- Full-width finger grip for a drawer, 691 mm long. Four in each cabinet: 8,000 a year. Longer and shorter grips of the same section are wanted too.
- Datum: the drawer's top line and the cabinet's face. Nothing may stand out beyond either.
- The drawer's painted front is 0.76 mm sheet. Its top lies 1.5 mm below the top line. At the front, a lip hangs from there to 11.5 mm below the line, with its front 4 mm behind the cabinet's face. At the rear, the sheet turns down, and its back surface is 25.8 mm behind the cabinet's face.
- Behind that sheet, the space is free down to 10 mm below the top line.
- The grip must hold without screws and be fitted after painting.
- Load: a 200 N pull by a hand about 80 mm wide.
- Damp and oily hands.

A constant section in three lengths is a job for an extrusion, so I choose 6063-T6, sawn, deburred and anodised. One die covers every length.

The grip is a gently crowned wall, 29 mm deep, whose crown just reaches the cabinet's face. A hook behind it takes the lower edge of the lip in a groove 3 mm deep. The flat top runs back over the drawer front, and a short leg drops behind the sheet to 6 mm below the top line, which is 4 mm clear of the limit. The profile slides on from the end, and the hook and leg are then crimped. The sizes here are those after crimping. The die is cut with `opened` at 0.6 mm, which makes the groove wider, sets it lower and sets the leg further back, each by that much, so that the profile passes over the paint.

The wall is 1.5 mm. The hand pulls at its lower edge, 16 mm below the hook: 200 × 16 / (80 × 1.5² / 6) = 107 MPa, against a yield of about 170 MPa. A 1 mm wall would reach 240 MPa. The long edges of the wall, the top and the leg are rounded. The hook's two rear edges, where the fingertips reach, could cut a hand if they were sharp, so the die gives them a 0.5 mm radius. The sawn ends could cut too. They are deburred all round to a 0.3 mm break before anodising, in the groove as well, where a burr could scrape the lip's paint.

The model, in CadQuery:

```python
"""Short pull."""

import cadquery as cq

T = 0.76
WIDTH = 1170
POST_W = 45
DIVIDER_X = -157
OPENING_X = WIDTH / 2 - POST_W
SIDE_GAP = 3
RECESS = 25
LIP_Y, LIP = 4, 10  # the folded lip that the pull slides on
PULL_H, PULL_WALL, PULL_CROWN, PULL_ROUND, PULL_HOOK = 29, 1.5, 2.5, 3, 3
PAN_FRONT = RECESS + T


def pull_section(length, opened=0):
    """A crowned finger grip. Its hook is crimped round the lip, and its rear leg on to the back of the drawer's front."""
    w, groove_z, leg_y = PULL_WALL, -PULL_WALL - LIP - opened, PAN_FRONT + opened
    end = cq.Workplane("YZ", origin=(-length / 2, 0, 0))
    grip = (
        end.moveTo(PULL_CROWN, -PULL_H)
        .threePointArc((0, -PULL_H / 2), (PULL_CROWN, 0))
        .lineTo(leg_y + w, 0)
        .lineTo(leg_y + w, -2 * w - PULL_HOOK)
        .lineTo(leg_y, -2 * w - PULL_HOOK)
        .lineTo(leg_y, -w)
        .lineTo(LIP_Y, -w)
        .threePointArc((w, -PULL_H / 2), (PULL_CROWN + w, -PULL_H))
        .close()
        .extrude(length)
        .edges("|X")
        .edges(cq.selectors.NearestToPointSelector((0, PULL_CROWN, 0)))
        .fillet(PULL_ROUND)
    )
    hook = (
        end.moveTo(w, groove_z - w)
        .rect(LIP_Y + T + opened, PULL_HOOK + w, centered=False)
        .extrude(length)
        .edges("|X")
        .edges(">Y")
        .fillet(w / 3)  # the fingertips reach these edges
    )
    groove = (
        end.moveTo(LIP_Y, groove_z)
        .rect(T + opened, PULL_HOOK, centered=False)
        .extrude(length)
    )
    return grip.union(hook).cut(groove).edges("|X").edges("<Z or >Y").fillet(w / 3)


length = OPENING_X - DIVIDER_X - 2 * SIDE_GAP  # the sawn ends are deburred all round before anodising
opened = 0

result = pull_section(length, opened)
```
